Fixed plate of an electric mower clutch: it carries the ring magnet and must not turn. Heights are from the rotating hub's lower end; radii and angles from its axis.

- Bearing 40 x 62 x 12: outer ring at height 10 to 22, held both ways; 260 N pulls the plate up.
- Magnet: flat underside at 6, radius 49 to 63; blind holes 6.2 x 1.6 deep at radius 56, 100° and 260°.
- Three studs, knurl 10.4, heads 17 x 3 underneath: radius 91, at -90°, 30°, 150°. Springs, 16 mm across, seat at 11.
- Chassis tab 10 x 6: radius 83, -106°, takes 8 N m.
- Grommet at 180°: radius 66 to 73, height 4 to 13. Its 5.8 mm cable is tied at 199°, radius 79.4, height 8.5.
- Rotor: boss 46 across at 22, widening 7° a side above; hollow 69 across, roof at 26.5.

Stay above height 2. Hosed down. 50,000 a year.

One 3 mm pressing in DC01 does every job here, blanked, drawn and pierced, then painted except on the seat.

A drawn cup reaches up into the rotor's hollow and holds the bearing. Its seat is bored to 61.99 mm once the magnet is welded on, so the two run true; 2.6 mm of wall remains. The cup's end forms a shoulder at height 22, with a 55 mm hole round the boss. The 260 N pulls the plate off that shoulder, so six stakes are punched from the straight wall under the bearing ring.

Two half-sheared pips, 6 x 1.2 mm, enter the magnet's holes. They are 160° apart, so it fits only one way round.

The sheet steps up from 3 to 8 mm towards the ears, which keeps the stud heads at height 5. The tab gets an 11.5 mm slot, loose on its 10 mm. A round relief clears the grommet, and a finger with a 5 mm square hole takes the cable tie.

The model, in FreeCAD:

```python
"""Back plate."""

from math import acos, cos, degrees, radians, sin, tan

import FreeCAD as App
import Part
from FreeCAD import Vector

BEARING_D = 62
FIELD_W = 12
FIELD_Z = 10
FIT = 0.01
SEAT_D = BEARING_D - FIT
TOP = 70
SHOULDER_Z = FIELD_Z + FIELD_W
STUD_R = 91
STUD_ANGLES = (-90, 30, 150)
STUD_HOLE = 10
TAB_ANGLE, TAB_CORNER, SLOT_ANGLE, SLOT_FROM, SLOT_TO, SLOT_W = -100, 18, -106, 79, 87, 11.5
PLATE_R, PLATE_EAR, PLATE_T, PLATE_Z, EAR_Z, STEP_R, STEP_W, PLATE_BEND = 63, 9.5, 3, 3, 8, 68, 8, 4
CUP_R, CUP_Z, CUP_BEND, CUP_HOLE = 30.6, SHOULDER_Z - 0.3, 1.5, 55  # as drawn, before the seat is bored
STAKES, STAKE_W, STAKE_BITE, STAKE_REACH, STAKE_H = 6, 5, 0.8, 1.5, 1.3
PIP_ANGLES, PIP_D, PIP_H = (100, 260), 6, 1.2  # they place the magnet, one way only
LEAD_ANGLE, RELIEF_W, FINGER_ANGLE, FINGER_R, FINGER_W, TIE_HOLE_R, TIE_HOLE = 180, 14, 199, 76.5, 12, 70.5, 5
SHEET_R = 120
PLATE_LINE = [(0, CUP_Z), (CUP_R, CUP_Z, CUP_BEND), (CUP_R, PLATE_Z, 2 * PLATE_T), (STEP_R, PLATE_Z, PLATE_BEND + PLATE_T),
              (STEP_R + STEP_W, EAR_Z, PLATE_BEND), (SHEET_R, EAR_Z)]  # the underside
COIL_R = 56
TIE_T = 1

ORIGIN = Vector(0, 0, 0)
X = Vector(1, 0, 0)
Z = Vector(0, 0, 1)


def around(r, angle, z=0):
    return Vector(r * cos(radians(angle)), r * sin(radians(angle)), z)


def tie_window():
    """The corners of the square hole in the back plate's finger."""
    corners = [around(TIE_HOLE_R, FINGER_ANGLE) + around(TIE_HOLE * sin(radians(45)), FINGER_ANGLE + a) for a in range(45, 360, 90)]
    return [(p.x, p.y, TIE_T / 2) for p in corners]


def outline(points):
    """A face with corners (x, y), or (x, y, radius) where they are rounded."""
    corners = [Vector(p[0], p[1], 0) for p in points]
    bends = []
    for i, (point, corner) in enumerate(zip(points, corners)):
        if len(point) == 2:
            bends.append((corner, None, corner))
            continue
        radius = point[2]
        back = (corners[i - 1] - corner).normalize()
        ahead = (corners[(i + 1) % len(corners)] - corner).normalize()
        half = back.getAngle(ahead) / 2
        middle = corner + (back + ahead).normalize() * (radius / sin(half) - radius)
        bends.append((corner + back * (radius / tan(half)), middle, corner + ahead * (radius / tan(half))))

    edges = []
    for (start, middle, stop), following in zip(bends, bends[1:] + bends[:1]):
        if middle is not None:
            edges.append(Part.Arc(start, middle, stop).toShape())
        edges.append(Part.LineSegment(stop, following[0]).toShape())
    return Part.Face(Part.Wire(edges))


def skin(line, t):
    """The other side of a sheet: the line moved t to its left."""
    ways = [Vector(b[0] - a[0], b[1] - a[1], 0).normalize() for a, b in zip(line, line[1:])]
    points = []
    for p, a, b in zip(line, ways[:1] + ways, ways + ways[-1:]):
        mitre = (a + b) * (t / (1 + a.dot(b)))
        points.append((p[0] - mitre.y, p[1] + mitre.x, *[r - t if a.cross(b).z > 0 else r + t for r in p[2:]]))
    return points


def turned(points):
    """The solid that an outline of (r, z) sweeps round the axis."""
    return outline(points).rotated(ORIGIN, X, 90).revolve(ORIGIN, Z, 360)


def eared(r, ear, reach):
    """A disc with a round ear at each stud, and straight flanks tangent to disc and ear."""
    a = degrees(acos((r - ear) / reach))
    pitch = 360 / len(STUD_ANGLES)
    edges = []
    for angle in STUD_ANGLES:
        centre = around(reach, angle)
        start, stop = centre + around(ear, angle - a), centre + around(ear, angle + a)
        back = around(r, angle + a)
        edges += [
            Part.LineSegment(around(r, angle - a), start).toShape(),
            Part.Arc(start, around(reach + ear, angle), stop).toShape(),
            Part.LineSegment(stop, back).toShape(),
            Part.Arc(back, around(r, angle + pitch / 2), around(r, angle + pitch - a)).toShape(),
        ]
    return Part.Face(Part.Wire(edges))


def pips(z):
    return [Part.makeCylinder(PIP_D / 2, PIP_H, around(COIL_R, a, z)) for a in PIP_ANGLES]


staked = True

stud, root = around(STUD_R, STUD_ANGLES[0] - TAB_ANGLE), around(PLATE_R, -60)
end = stud.x + PLATE_EAR
tab = [(0, 0), (root.x, root.y), (end, root.y + (end - root.x) * tan(radians(30)), TAB_CORNER), (end, stud.y)]

finger = outline([
    (0, -FINGER_W / 2, PLATE_T),
    (FINGER_R, -FINGER_W / 2, PLATE_T),
    (FINGER_R, FINGER_W / 2, PLATE_T),
    (0, FINGER_W / 2, PLATE_T),
]).extrude(Z * TOP).rotated(ORIGIN, Z, FINGER_ANGLE)
relief = Part.makeCylinder(RELIEF_W / 2, TOP, around(PLATE_R + RELIEF_W / 2, LEAD_ANGLE))  # room for the grommet
side = Vector(0, SLOT_W / 2, 0)
near, far = X * SLOT_FROM, X * SLOT_TO
slot = Part.Face(Part.Wire([
    Part.LineSegment(near - side, far - side).toShape(),
    Part.Arc(far - side, far + X * (SLOT_W / 2), far + side).toShape(),
    Part.LineSegment(far + side, near + side).toShape(),
    Part.Arc(near + side, near - X * (SLOT_W / 2), near - side).toShape(),
])).extrude(Z * TOP).rotated(ORIGIN, Z, SLOT_ANGLE)
blank = (
    eared(PLATE_R, PLATE_EAR, STUD_R)
    .extrude(Z * TOP)
    .fuse(outline(tab).extrude(Z * TOP).rotated(ORIGIN, Z, TAB_ANGLE))
    .fuse(finger)
    .cut(outline(tie_window()).extrude(Z * TOP))
    .cut(relief)
    .cut(slot)
    .removeSplitter()
)

# the cup, the step and two half-sheared pips
sheet = turned([*PLATE_LINE, *reversed(skin(PLATE_LINE, PLATE_T))])
sheet = sheet.multiFuse(pips(PLATE_Z + PLATE_T)).cut(pips(PLATE_Z))

part = (
    sheet.common(blank)
    .cut(Part.makeCylinder(CUP_HOLE / 2, TOP))
    .cut([Part.makeCylinder(STUD_HOLE / 2, TOP, around(STUD_R, a)) for a in STUD_ANGLES])
    .cut(Part.makeCylinder(SEAT_D / 2, SHOULDER_Z))
)
if staked:  # a punch ploughs up the seat's straight wall, and folds its chips over the field bearing's outer ring
    def lugs(height):
        corner = Vector(BEARING_D / 2 - STAKE_REACH, -STAKE_W / 2, FIELD_Z - height)
        lug = Part.makeBox(STAKE_REACH + STAKE_BITE, STAKE_W, height, corner)
        return [lug.rotated(ORIGIN, Z, i * 360 / STAKES) for i in range(STAKES)]

    part = part.cut(lugs(FIELD_Z)).multiFuse(lugs(STAKE_H))

result = part.removeSplitter()
Part.show(result)
```
